The towers of a patient-lifting gantry each have pairs of upright posts, and this part ties the two posts of a pair together so that they act as one frame. The posts are parallel steel tubes of 44.45 mm outside diameter and 1.5 mm wall, 353.8 mm apart between axes. When the hanging patient swings, the part must pass 1.2 kN of up-and-down shear from one post to the other. It has to stay between 20 and 970 mm above the posts' feet, because a sleeve slides over the posts above that. Indoor use, wiped down; 240 a year.

A flat rung would stiffen the pair only by bending, so I slope the brace at 46° and let it take part of the load along its length. I use 50.8 × 25.4 × 1.5 mm box tube in S235, which welds readily to the posts. The deep side lies in the plane of the posts. At each post face the shear makes 1.2 kN × 155 mm = 186 N m, and a section modulus of 2,750 mm³, with the corners rounded, keeps that to 68 MPa. The 25.4 mm side is narrower than the post, so the weld can run all round.

Both ends are sawn parallel to the posts and then notched to 44.45 mm, about 3.6 mm deep. The saw cut sits so that the notch leaves a 0.6 mm land at its tips, not a feather edge that would burn away in welding. The two ends match, so the brace fits either way round. It needs only a saw and a notching cutter.

The model, in CadQuery:

```python
"""Post brace. The origin is its middle, 737.55 mm above the posts' feet; x runs up along the brace, and the posts rise at 44° from x toward +y."""

from math import cos, radians, sin, sqrt
import cadquery as cq

TUBE = 44.45
END_Y = 1075
DIAGONAL = 42
END_POST_X, DIAGONAL_POST_R = 690, 1125
BRACE_W = 50.8
BRACE_T = 25.4
BRACE_WALL = 1.5
BRACE_R = 3
BRACE_SLOPE = 46
ALONG_DIAGONAL = cq.Vector(cos(radians(DIAGONAL)), sin(radians(DIAGONAL)), 0)
END_POST, DIAGONAL_POST = cq.Vector(END_POST_X, END_Y, 0), ALONG_DIAGONAL * DIAGONAL_POST_R
TOWER_SPAN = (DIAGONAL_POST - END_POST).Length


def polar(r, angle, z=0):
    return cq.Vector(r * cos(radians(angle)), r * sin(radians(angle)), z)


def box_tube(w, h, wall, r, length):
    """A rounded box tube along x, centred on the origin."""
    outer = cq.Workplane("XY").box(length, w, h).edges("|X").fillet(r)
    inner = cq.Workplane("XY").box(length, w - 2 * wall, h - 2 * wall).edges("|X").fillet(r - wall)
    return outer.cut(inner)


def brace_mitre(post_d):
    """Half the distance, square to the posts, between a brace's mitres, which leave a land at the tips of each notch."""
    return TOWER_SPAN / 2 - sqrt((post_d / 2) ** 2 - (BRACE_T / 2 - 0.6) ** 2)


post_d = TUBE

upward, across = polar(1, 90 - BRACE_SLOPE), polar(1, -BRACE_SLOPE)
post_plane = cq.Plane(origin=(0, 0, 0), xDir=across, normal=upward)

between_mitres = (
    cq.Workplane(post_plane)
    .rect(2 * brace_mitre(post_d), 2 * BRACE_T)
    .extrude(TOWER_SPAN, both=True)
)
posts = (
    cq.Workplane(post_plane)
    .pushPoints([(-TOWER_SPAN / 2, 0), (TOWER_SPAN / 2, 0)])
    .circle(post_d / 2)
    .extrude(TOWER_SPAN, both=True)
)

brace = (
    box_tube(BRACE_W, BRACE_T, BRACE_WALL, BRACE_R, 2 * TOWER_SPAN)
    .intersect(between_mitres)
    .cut(posts)
)

result = brace
```
